We need the upper skin of a UAV's left inner wing panel. Datum: the straight trailing edge is y 0, the leading edge y -580; the panel runs from x 142 to 568 without taper. Its section is a NACA four-digit type, 14% thick, with 3.5% camber at 40% of the chord.

Ribs stand up to 165 mm apart, and webs and stringers at most 58 mm apart behind the nose; all are bonded to the skin. At the leading edge it meets the lower skin on a backing strip. A boom's fairing rises through it at x 520: 72 mm wide at the trailing edge, narrowing ahead of y -150 to a round tip at y -272. An M6 strap screw passes at x 182, y -476.

The tail twists the panel by 210 N m. Air is at -10 to 35 °C, and sun adds 20 K. No laminates. Yearly number: 30.

With laminates ruled out, I form the skin from polycarbonate sheet over a plain mould, then rout and drill it. It is tough, glues well and weighs about 0.33 kg.

The twist sets the thickness. The section encloses about 0.032 m², so 210 N m makes a shear flow of 3.3 N/mm. In 1.15 mm sheet that is 2.9 MPa, while a field 58 mm wide buckles at about 5 MPa. With 0.8 mm the stress would be 4.1 MPa against 2.4, and the skin would wrinkle in flight.

Heat is the weak side: held at its edges, such a field may ripple from an estimated 16 K above the temperature at which it was bonded. The twist takes up a third of that, (2.9 / 5)² = 0.34, and leaves about 10 K, while in the sun the skin reaches 35 + 20 = 55 °C. It must therefore be bonded at 45 °C or more; even 35 °C would be too cold. From 20 to 45 °C the loose sheet grows by 0.7 mm over its 426 mm, more than the gaps at its ends take up, so it must be routed 0.16% smaller than drawn.

The fairing's cut-out runs open to the trailing edge, with 0.12 mm round it for glue. The strap's screw has a 6.6 mm hole. At both ends and at the nose the skin stops 0.085 mm short, so that neighbours don't ride up on each other.

The part in build123d (millimetres):

```python
"""Left inner upper skin."""

from functools import cache
from math import radians, sin, sqrt, tan
from build123d import *

GLUE = 0.12  # bond line
BUTT, BEDDING = 0.085, 0.14  # room at a formed skin's edges, and under what is screwed to its free side
LEVER = 4
SERVO_PLATE = 11
SERVO_WINDOW = [(-21, -48, 4), (41, -48, 4), (41, 10, 4), (-21, 10, 4)]  # y, z
SERVO_COVER_SCREWS = [(y, z) for y in (-26, 46) for z in (-48, 10)]
SERVO_COVER = 1.6
ROOT_CHORD, TIP_CHORD = 580, 310
THICKNESS, CAMBER, CAMBER_AT = 0.14, 0.035, 0.4  # section
EDGE = 1.5  # half the trailing edge
SKIN = 1.15
ROOT_X, PANEL_X, TIP_X = 142, 568, 2098
HINGE_Y = -95
SHROUD = 9  # a skin ends this far ahead of its hinge line
INNER = (ROOT_X, PANEL_X, ROOT_CHORD, ROOT_CHORD, 0, THICKNESS, CAMBER)
OUTER = (PANEL_X, TIP_X, ROOT_CHORD, TIP_CHORD, HINGE_Y - SHROUD, THICKNESS, CAMBER)
OUTER_RIBS = ((PANEL_X, 6), (866, 6), (1078, 4), (1290, 4), (1586, 4), (1795, 4), (2046, 4))  # x, thickness
BRACKET = 3
HINGE_X = [x + t + BRACKET / 2 for x, t in OUTER_RIBS[0:5:2]]
SURFACE_LENGTH = 499
END_GAP = 3
FLAP_REACH, REACH = 170, 110  # from a servo's shaft to its hinge line
STRAP_PITCH = 50
ROOT_STRAP, PANEL_STRAP = (157, -476), (PANEL_X + 1, -485)  # x, y; the second lies under the wing
WINGLET_SCREWS = [(2076, -235), (2076, -160)]
BOOM_X = 520
SADDLE_HALF, SADDLE_TIP = 36, -272
STAB_X, STAB_CHORD, STAB_THICKNESS = 483, 380, 0.1
ELEVATOR_Y = -90
TAILPLANE = (-STAB_X, STAB_X, STAB_CHORD, STAB_CHORD, ELEVATOR_Y - SHROUD, STAB_THICKNESS, 0)
ELEVATOR_LENGTH = STAB_X - BRACKET / 2 - 2 * END_GAP
X, Y, Z = Vector(1, 0, 0), Vector(0, 1, 0), Vector(0, 0, 1)
CUT = Mode.SUBTRACT


def outline(corners):
    """A face through corners (u, v) or (u, v, radius)."""
    turns = []
    for before, corner, after in zip(corners[-1:] + corners[:-1], corners, corners[1:] + corners[:1]):
        p, r = Vector(corner[:2]), sum(corner[2:])
        a, b = ((Vector(c[:2]) - p).normalized() for c in (before, after))
        half = radians(a.get_angle(b)) / 2
        turns.append([p + a * (r / tan(half)), p + (a + b).normalized() * (r / sin(half) - r), p + b * (r / tan(half))] if r else [p])
    edges = []
    for turn, after in zip(turns, turns[1:] + turns[:1]):
        if len(turn) == 3:
            edges.append(Edge.make_three_point_arc(*turn))
        if (after[0] - turn[-1]).length > 1e-6:
            edges.append(Edge.make_line(turn[-1], after[0]))
    return Face(Wire(edges))


def oblong(u, v, radius=0):
    return outline([(u[0], v[0], radius), (u[1], v[0], radius), (u[1], v[1], radius), (u[0], v[1], radius)])


def facing(point, way, toward=Y):
    """The place at point with Z along way, and Y as near to toward as it can be."""
    way = Vector(way).normalized()
    across = Vector(toward).cross(way)
    return Plane(Vector(point), across if across.length > 1e-6 else X, way).location


def side(at, s, turn=Location()):
    """A place on the left (s = 1), or its mirror image on the right (s = -1); turn brings X square to the piece's plane of symmetry."""
    p = Plane(at * turn)
    return Plane((s * p.origin.X, p.origin.Y, p.origin.Z), (p.x_dir.X, s * p.x_dir.Y, s * p.x_dir.Z), (s * p.z_dir.X, p.z_dir.Y, p.z_dir.Z)).location * turn.inverse()


def spot(at, *point):
    return (at * Pos(*point)).position


def pegs(places, d, depth, rise=0.0, mode=Mode.ADD):
    """Round bosses from rise above each place to depth under it."""
    places = places if isinstance(places, list) else [places]
    add([Solid.make_cylinder(d / 2, depth + rise, Plane(at).offset(-depth)) for at in places], mode=mode)


def holes(places, d, depth, rise=1.0):
    pegs(places, d, depth, rise, CUT)


def prism(face, plane, first, last):
    plane = plane if isinstance(plane, Plane) else Plane(plane)
    return Solid.extrude(plane.offset(first).location * face, plane.z_dir * (last - first))


def spline(points):
    return Edge.make_spline([Vector(p) for p in points], parameters=list(range(len(points))))


def loop(*runs):
    """A closed outline: a spline through each run of points, and straight lines between the runs."""
    edges = []
    for run, after in zip(runs, runs[1:] + runs[:1]):
        if len(run) > 1:
            edges.append(spline(run))
        edges.append(Edge.make_line(run[-1], after[0]))
    return Wire(edges)


def foil(u, chord, thickness, camber, way, roundness=0.0):
    """Height of the upper (way 1) or lower (-1) face of a NACA four-digit section at the fraction u of its chord."""
    naca = 5 * (0.2969 * sqrt(u) - 0.126 * u - 0.3516 * u**2 + 0.2843 * u**3 - 0.1036 * u**4)
    half = thickness * chord * (naca + roundness * (sqrt(max(u * (1 - u), 0)) - naca))
    mean = camber * chord * (1 - ((u - CAMBER_AT) / (CAMBER_AT if u < CAMBER_AT else 1 - CAMBER_AT)) ** 2)
    return mean + way * (half + EDGE * (1 - 0.9 * roundness) * u**2)


def panel_skin(panel, x, s, way):
    """A point of a panel's skin: s runs from 0 at the leading edge to 1 at the rear edge."""
    x0, x1, chord0, chord1, rear, thickness, camber = panel
    ends = []
    for end, chord in ((x0, chord0), (x1, chord1)):
        u = s * s * (chord + rear) / chord
        ends.append(Vector(end, (u - 1) * chord, foil(u, chord, thickness, camber, way)))
    return ends[0] + (ends[1] - ends[0]) * ((x - x0) / (x1 - x0))


def panel_run(panel, x, way, depth=0.0, steps=20):
    """The upper or lower curve at x, depth under the skin."""
    run = [panel_skin(panel, x, 0, way) + Vector(0, depth, 0)]
    for k in range(1, steps + 1):
        point = panel_skin(panel, x, k / steps, way)
        t = (point - panel_skin(panel, x, k / steps - 1e-4, way)).normalized()
        run.append(point + (Vector(0, way * t.Z, -way * t.Y) if k < steps else Vector(0, 0, -way / t.Y)) * depth)
    return run


def panel_point(panel, x, y, way):
    nose = panel_skin(panel, x, 0, way).Y
    return panel_skin(panel, x, sqrt((y - nose) / (panel[4] - nose)), way)


def panel_seat(panel, x, y, way, reach=10):
    """A place on a panel's skin, with Z pointing outward and Y aft."""
    along = panel_point(panel, x, y + reach, way) - panel_point(panel, x, y - reach, way)
    across = panel_point(panel, x + reach, y, way) - panel_point(panel, x - reach, y, way)
    return facing(panel_point(panel, x, y, way), across.cross(along) * way)


def servo_cover_screws(x=SERVO_PLATE + SERVO_COVER):
    return [facing((x, y, z), X) for y, z in SERVO_COVER_SCREWS]


SURFACE_X = [x + BRACKET / 2 + END_GAP + SURFACE_LENGTH / 2 for x in HINGE_X]


def skin(panel, way):
    def run(x, depth):
        nose, *rest = panel_run(panel, x, way, depth)
        return [nose + Z * (way * BUTT), *rest]

    first, last = panel[0] + BUTT, panel[1] - BUTT
    return Solid.make_loft([loop(run(x, 0), run(x, SKIN)[::-1]) for x in (first + (last - first) * k / 4 for k in range(5))])


def sunk_servo(panel, x, y):
    """The place of a servo whose cover lies on the lower skin and whose arm swings in the plane x."""
    middle = sum(p[0] for p in SERVO_COVER_SCREWS) / 4
    along = panel_point(panel, x, y - middle + 36, -1) - panel_point(panel, x, y - middle - 36, -1)
    out = along.cross(X).normalized()
    base = panel_point(panel, x, y, -1)
    lift = max((panel_point(panel, x + dx, y - middle + dy, -1) - base).dot(out) for dx in (-17, 51) for dy in range(-40, 41, 10))
    return Plane(base + out * (lift + BEDDING - SERVO_PLATE) - X * (LEVER / 2), out, -X).location


FLAP_SERVO = sunk_servo(OUTER, SURFACE_X[1], HINGE_Y - FLAP_REACH)
AILERON_SERVO = sunk_servo(OUTER, SURFACE_X[2], HINGE_Y - REACH)
ELEVATOR_X = BRACKET / 2 + END_GAP + ELEVATOR_LENGTH / 2
ELEVATOR_SERVO = sunk_servo(TAILPLANE, ELEVATOR_X, ELEVATOR_Y - REACH)
ROOT_STRAP_AT = panel_seat(INNER, *ROOT_STRAP, 1) * Rot(0, 0, -90)  # Y points outboard
PANEL_STRAP_AT = panel_seat(INNER, *PANEL_STRAP, -1) * Location((0, 0, BEDDING), (0, 0, 90))
WINGLET_SEATS = [panel_seat(OUTER, x, y, 1, 3) for x, y in WINGLET_SCREWS]


def strap_screws(at):
    """The inboard or forward screw first."""
    return [at * Pos(0, t * STRAP_PITCH / 2, 0) for t in (-1, 1)]


def servo_window(servo):
    """The opening for a servo, seen from above."""
    corners = [spot(servo, SERVO_PLATE, y, z) for y, z, _ in SERVO_WINDOW]
    return oblong(*((round(min(v), 1) - 0.3, round(max(v), 1) + 0.3) for v in list(zip(*corners))[:2]), 4)


def saddle_plan(gap=0.0):
    half = SADDLE_HALF + gap
    return outline([(-half, 20), (-half, -150, 300), (-17 - gap, SADDLE_TIP - gap, 19 + gap), (17 + gap, SADDLE_TIP - gap, 19 + gap), (half, -150, 300), (half, 20)])


def skin_cuts(panel, way):
    """What is routed out of a left skin, and what is drilled in it."""
    if panel == INNER:
        return [Pos(BOOM_X, 0) * saddle_plan(GLUE)], [(strap_screws(ROOT_STRAP_AT)[1] if way > 0 else strap_screws(PANEL_STRAP_AT)[0], 6.6)]
    if way > 0:
        return [], [(at, 4.5) for at in WINGLET_SEATS if panel == OUTER]
    servos = [FLAP_SERVO, AILERON_SERVO] if panel == OUTER else [ELEVATOR_SERVO]
    windows, drilled = [servo_window(at) for at in servos], [(at * p, 3.4) for at in servos for p in servo_cover_screws(SERVO_PLATE)]
    if panel == OUTER:
        return windows, drilled + [(strap_screws(PANEL_STRAP_AT)[1], 6.6)]
    return windows + [windows[0].mirror(Plane.YZ)], drilled + [(side(at, -1), d) for at, d in drilled]


@cache
def make_skin(panel, way):
    windows, drilled = skin_cuts(panel, way)
    with BuildPart() as sheet:
        add(skin(panel, way))
        for at, d in drilled:
            holes(at * Rot(0, 0, 45), d, 5, 3)
        for face in windows:
            add(prism(face, Plane.XY, -80, 80), mode=CUT)
    return sheet.part


result = make_skin(INNER, 1)
```
